Design a rib for the outer wing of a 200 kg uncrewed aircraft, one in each wing, 24 a year. It stands where the section starts at y = 15 mm and is 81 mm thick at y = 170, centred at z = 20, inside skins 1.5 mm thick; y runs aft and z up from the leading edge at the wing's root. A round main spar of 53.98 mm passes at (170, 16), a 20 mm cable pipe at (235, 16), and a square rear spar of 19.05 mm at (326, 11), turned 4 degrees tail down. The rear spar is put in from behind after the ribs are in place. Flap and aileron hinge on a line that passes the rib at y = 360; this line and the rear spar slant 5 degrees forward toward the wing's tip. The rib holds about 210 N of lift at 3.8 g, and liquid foam must be able to flow past it along the wing before it sets.

With foam bonding skins to spars, the rib mainly sets the section and passes 210 N to the main spar. Plywood of 6 mm does that, glues well to all its neighbours and is laser-cut in one pass with every hole in place.

The outline lies 0.15 mm inside the skins for glue. The main spar's hole is 54.2 mm, a 0.1 mm glue gap all round. The rear spar comes from behind, so it gets a notch that is open aft instead of a hole; the rib ends 2 mm short of the spar's rear face, clear of whatever is fixed there.

Ahead of the main spar a slot of about 72 × 36 mm lets the foam through and saves weight. Behind the 20.4 mm hole for the cable pipe too little wood is left for a second slot, so that part stays solid.

The model, in FreeCAD:

```python
"""Wing rib 8."""

import math

import FreeCAD as App
import Part
from FreeCAD import Vector

BOND = 0.2  # glue line
PLY_THIN = 6
SQUARE = 19.05
BREAK_X, TIP_X = 810, 2950
SPAR_Y, SPAR_Z = 170, 16
SURFACE_CHORD = 120
SURFACE_DROOP = 4
SHROUD_AHEAD, SHROUD_HALF = 8, 13.6  # where the fixed skins end ahead of a hinge line
WING_SKIN = 1.5
ROOT_FOIL = (0, SPAR_Y, SPAR_Z, 96, 500, SURFACE_DROOP)
TIP_FOIL = (20, SPAR_Y, 22, 76, 310, SURFACE_DROOP)
OUTER_SPAR = (53.975, 1.2)
RIB_X = (990, 1325, 1490, 1680, 1871, 2030, 2185, 2390, 2760)  # between the root and tip ribs
LOOM_Y = 262
CONDUITS = {"outer": (20, 1.5)}  # they carry the looms through the foam: diameter, wall
ROD_END_REACH = 24
REAR_SPAR_V = -ROD_END_REACH - SQUARE / 2


def polar(radius, angle):
    return radius * math.cos(math.radians(angle)), radius * math.sin(math.radians(angle))


def hole(d, y, z):
    """A round face in the YZ plane."""
    circle = Part.Circle(Vector(0, y, z), Vector(1, 0, 0), d / 2)
    return Part.Face(Part.Wire(circle.toShape()))


def hinge_point(foil, v, w):
    """(y, z) in a foil of a point v aft of its hinge line and w above it."""
    c, s = polar(1, foil[5])
    return foil[4] + v * c + w * s, SURFACE_CHORD * s - v * s + w * c


def foil_runs(foil, side, inset=0):
    """The upper (1) or lower (-1) curve of a foil from the nose to the shroud's edge."""
    lead, spar_y, spar_z, thick = foil[:4]
    nose, crest = lead + inset, spar_z + side * (thick / 2 - inset)
    end_y, end_z = foil[4] - SHROUD_AHEAD, hinge_point(foil, -SHROUD_AHEAD, side * (SHROUD_HALF - inset))[1]
    run, shoulder = end_y - spar_y, 0.3 * crest + side * (0.1 * thick - 0.6 * inset)
    return [[(nose, 0), (nose + 0.05 * abs(shoulder), shoulder), (nose + 0.36 * (spar_y - nose), crest), (spar_y, crest)],
            [(spar_y, crest), (spar_y + 0.3 * run, crest), (end_y - 0.35 * run, end_z + 0.44 * (crest - end_z)), (end_y, end_z)]]


def foil_at(x):
    share = min(max((x - BREAK_X) / (TIP_X - BREAK_X), 0), 1)
    return tuple(a + (b - a) * share for a, b in zip(ROOT_FOIL, TIP_FOIL))


def rib_outline(foil, skin_wall):
    """The face of a rib inside the skins, round the rear spar, which lies in a notch."""
    inset, half = skin_wall + 0.15, SQUARE / 2 + 0.12
    upper, lower = (foil_runs(foil, side, inset) for side in (1, -1))
    edges = []
    for run in upper + [[upper[-1][-1], lower[-1][-1]]] + [run[::-1] for run in lower[::-1]]:
        points = [Vector(0, y, z) for y, z in run]
        if len(points) == 2:
            edges.append(Part.LineSegment(*points).toShape())
        else:
            curve = Part.BezierCurve()
            curve.setPoles(points)
            edges.append(curve.toShape())
    outline = Part.Face(Part.Wire(edges))
    front, back = REAR_SPAR_V - half - 0.4, REAR_SPAR_V + half
    corners = [(front, half), (back - 2, half), (back - 2, 30), (0, 30), (0, -30), (back - 2, -30), (back - 2, -half), (front, -half)]
    points = [Vector(0, *hinge_point(foil, v, w)) for v, w in corners]
    return outline.cut(Part.Face(Part.makePolygon(points + points[:1])))


def nose_window(foil, spar_d):
    """The face of the window ahead of the spar."""
    lead, spar_y, spar_z, thick = foil[:4]
    start, end = lead + 42, spar_y - spar_d / 2 - 14
    r = 0.44 * thick / 2
    reach = (end - start) / 2 - r
    centre = Vector(0, (start + end) / 2, 0.75 * spar_z)
    c, s = polar(1, 0.4 * spar_z)

    def at(u, v):
        return centre + Vector(0, u * c - v * s, u * s + v * c)

    return Part.Face(Part.Wire([
        Part.LineSegment(at(-reach, -r), at(reach, -r)).toShape(),
        Part.Arc(at(reach, -r), at(reach + r, 0), at(reach, r)).toShape(),
        Part.LineSegment(at(reach, r), at(-reach, r)).toShape(),
        Part.Arc(at(-reach, r), at(-reach - r, 0), at(-reach, -r)).toShape(),
    ]))


def loom_y(x):
    return LOOM_Y - 36 * min(max((x - BREAK_X) / (TIP_X - BREAK_X), 0), 1)


x = RIB_X[7]
thick = PLY_THIN

foil = foil_at(x + thick / 2)
profile = rib_outline(foil, WING_SKIN)
profile = profile.cut(hole(OUTER_SPAR[0] + BOND, SPAR_Y, SPAR_Z))
profile = profile.cut(nose_window(foil, OUTER_SPAR[0]))
profile = profile.cut(hole(CONDUITS["outer"][0] + 2 * BOND, loom_y(x), min(foil[2], SPAR_Z)))
rib = profile.Faces[0].translated(Vector(-thick / 2, 0, 0)).extrude(Vector(thick, 0, 0))

result = rib
Part.show(result)
```
